Each motor pinion in a robot hand has a steel journal, 5.97 mm across and 3.3 mm long, that points up through a 3 mm aluminium plate and needs a bearing there, so that the tooth force stays off the motor. The radial load reaches about 110 N at 35 rpm. The pinion's shoulder, up to 8 mm across, comes to 0.5 mm below the plate and must be kept from rubbing on it, with 0.1 mm of end play; the plate's hole can be bored to suit, an 8.8 mm circle under the plate is free, up to the head of a countersunk screw, and 60 bearings a year are needed.

A ball bearing for a 6 mm journal is at least 10 mm across and wouldn't fit the 8.8 mm circle, and at 35 rpm it isn't needed. A turned phosphor bronze bush does the work. The journal lies in it for about 3 mm, so 110 N gives 110 / (6 × 3) = 6 MPa.

The flange is 0.4 mm thick, which leaves the 0.1 mm of end play under the plate, and 8.5 mm across, so the whole shoulder can land on it.

The body is turned to 7.54 mm for a 7.5 mm hole. That is a firm press, because the plate is aluminium. Pressing closes the thin wall, so the bore is turned to 6.03 mm and ends near 6.01, with about 0.04 mm of running clearance. The last 0.5 mm of the body tapers to lead it into the plate.

CAD program (CadQuery, mm):

```python
"""Pinion bush."""

import cadquery as cq

PRESS = 0.02  # a bush's interference in steel
IN_STEEL = (PRESS, 0.02)
IN_PLATE = (0.04, 0.03)
LEAD_IN = 0.3
THIN_FLANGE = 0.4  # of the small bushes
BEARING_PLATE_TOP = -26
BEARING_PLATE_UNDER = -29
PINION_JOURNAL, PINION_BUSH_D, PINION_FLANGE_D = (6, 3.3), 7.5, 8.5  # journal: diameter and length


def spin(profile):
    """Revolves corners (r, z) about the z axis."""
    return cq.Workplane("XZ").polyline(profile).close().revolve(360, (0, 0), (0, 1))


def bush_section(fitted_bore, outside, length, flange_d, flange, fit=IN_STEEL):
    """A flanged bush as it is turned: the flange's bearing side is z = 0, and the body runs to +z."""
    press, bore, taper = fit[0], fitted_bore + fit[1], 0.5 if length > 2 else LEAD_IN
    return [
        (bore / 2, -flange),
        (flange_d / 2, -flange),
        (flange_d / 2, 0),
        ((outside + press) / 2, 0),
        ((outside + press) / 2, length - taper),
        (outside / 2 - 0.15, length),
        (bore / 2, length),
    ]


BEARING_PLATE_T = BEARING_PLATE_TOP - BEARING_PLATE_UNDER
PINION_BUSH = bush_section(PINION_JOURNAL[0], PINION_BUSH_D, BEARING_PLATE_T, PINION_FLANGE_D, THIN_FLANGE, IN_PLATE)

result = spin(PINION_BUSH)
```
